Two 608 ball bearings, 22 mm outside and 7 mm wide, carry a small tool spindle in an aluminium block. I need the piece that keeps their outer rings apart.

The block's bore is 22 mm. Take the lower bearing's upper face as zero: the upper bearing's lower face is at 31 mm, set by a collar on the spindle. That collar is 11 mm across and turns inside your part. At the far ends, a shoulder in the block and a cover plate hold the outer rings; both have 18 mm openings.

Working thrust goes from the spindle through one bearing to the shoulder or the plate, so none passes through this piece. It must slide in by hand. The spindle turns at up to 200 rpm. 24 a year.

A plain sleeve does this, and only its length needs care. It must match the 31 mm collar: too short and the outer rings can shift, too long and the lower bearing keeps the cover plate off the block. So I turn and part it off slightly long, then face both ends to 31 mm.

The outside is 21.9 mm, which slides into the 22 mm bore by hand and still stays central. The 18 mm bore matches the openings at the far ends, so each outer ring is held alike on both faces. It also leaves 3.5 mm all round the turning collar.

That makes the wall 1.95 mm. With no working thrust to carry, 6061 aluminium is enough, and it grows with the block when the spindle warms up. It needs no coating.

The model, in CadQuery:

```python
"""Bearing spacer. Here z = 0 is the lower bearing's lower face, 7 below the brief's zero, so the sleeve runs from z = 7 to 38."""

import cadquery as cq

BEARING_D = 22
BEARING_W = 7
BEARING_Z = (0, 38)
BEARING_RELIEF = 18
SPACER_D = BEARING_D - 0.1  # between the outer rings

result = (
    cq.Workplane("XY")
    .workplane(offset=BEARING_W)
    .circle(SPACER_D / 2)
    .circle(BEARING_RELIEF / 2)
    .extrude(BEARING_Z[1] - BEARING_W)
)
```
